- Job: carry a rolling diaphragm in a wastegate actuator and push the rod.
- Datum: the top of its crown at rest, on the axis.
- Bore: 50.6 mm. The diaphragm's wall, 0.85 mm thick, folds between piston and bore. The effective diameter, the mean of the two, must be 46.6 mm.
- Stop: after 12 mm of stroke the piston must land on a ledge in the bore, 28 mm below the datum. The ledge's opening is 41 mm, with a 2 mm radius on its edge, so the flat starts at 45 mm.
- Rod: a 5 mm spigot with a riveted head, 8 mm across and 2 mm high, which must not touch the rubber with any edge standing proud.
- Spring seat underneath: 36 mm across, with its middle sunk 3.5 mm.
- The piston leans up to 3 degrees about a point 44.5 mm below the datum.
- Up to 3 bar above; 160 °C. Yearly need: 50,000.

The mean diameter fixes the skirt: 2 × 46.6 - 50.6 = 42.6 mm. That leaves a 4 mm gap, so with the piston upright two layers of diaphragm still have 2.3 mm between them. The lean takes up most of that: the top of the skirt, 41.5 mm above the pivot, shifts by 41.5 × sin 3° = 2.2 mm, and on that side about 0.1 mm is left. The layers come close but do not touch. The height follows from the stop: 28 - 12 = 16 mm.

A straight skirt of 42.6 mm would barely catch the ledge round its 41 mm opening. I flare the lower edge to 46.5 mm, which lands on the flat and still clears the bore by 2 mm a side for the lean.

The rubber bends over the crown's edge, so that has a 3 mm radius. A dish in the middle, 3.5 mm deep, matches the spring seat and sinks the rivet head 1.5 mm below the crown. The dish also gives the diaphragm something to centre on.

It is drawn from 1 mm DC01 in two stages, restruck for dish and flare, and pierced 5.2 mm. Tumbling smooths it for the rubber before zinc plating.

CAD program (CadQuery, mm):

```python
"""Piston."""

import math
import cadquery as cq

SHEET = 1  # thickness
CRISP = SHEET / 2
ROUND = 2 * SHEET
PISTON_D, PISTON_H, CROWN_R, FLARE_D = 42.6, 16, 3, 46.5  # the flare lands on the bore's ledge at full stroke
DIMPLE_D, DIMPLE_MOUTH, DIMPLE_H = 10, 16, 3.5  # sinks the rivet head, and centres the diaphragm
SPIGOT_HOLE = 5.2
CROWN = [(DIMPLE_MOUTH / 2, 0, ROUND), (PISTON_D / 2, 0, CROWN_R)]
PISTON_PATH = [
    (SPIGOT_HOLE / 2, -DIMPLE_H, 0), (DIMPLE_D / 2, -DIMPLE_H, ROUND), *CROWN,
    (PISTON_D / 2, SHEET - PISTON_H, CRISP), (FLARE_D / 2, SHEET - PISTON_H, 0)]


def beside(path, distance):
    """The path that runs at this distance on the left of another."""
    ways = [math.atan2(b[1] - a[1], b[0] - a[0]) for a, b in zip(path, path[1:])]
    for (r, z, corner), before, after in zip(path, [ways[0], *ways], [*ways, ways[-1]]):
        half = math.remainder(after - before, math.tau) / 2
        mitre = distance / math.cos(half)
        yield r - mitre * math.sin(before + half), z + mitre * math.cos(before + half), corner - distance * math.copysign(1, half)


def wall(path, thickness):
    """Section of an even wall on the left of a path with round corners; on its right if the thickness is negative."""
    far = list(beside(path, thickness))
    outline = [p[:2] for p in [*path, *reversed(far), path[0]]]
    section = cq.Sketch().polygon(outline)
    for r, z, corner in path[1:-1] + far[1:-1]:
        section = section.reset().vertices(cq.selectors.NearestToPointSelector((r, z, 0))).fillet(corner)
    return section.reset()


result = (
    cq.Workplane("XZ")
    .placeSketch(wall(PISTON_PATH, -SHEET))
    .revolve(360, (0, 0, 0), (0, 1, 0))
)
```
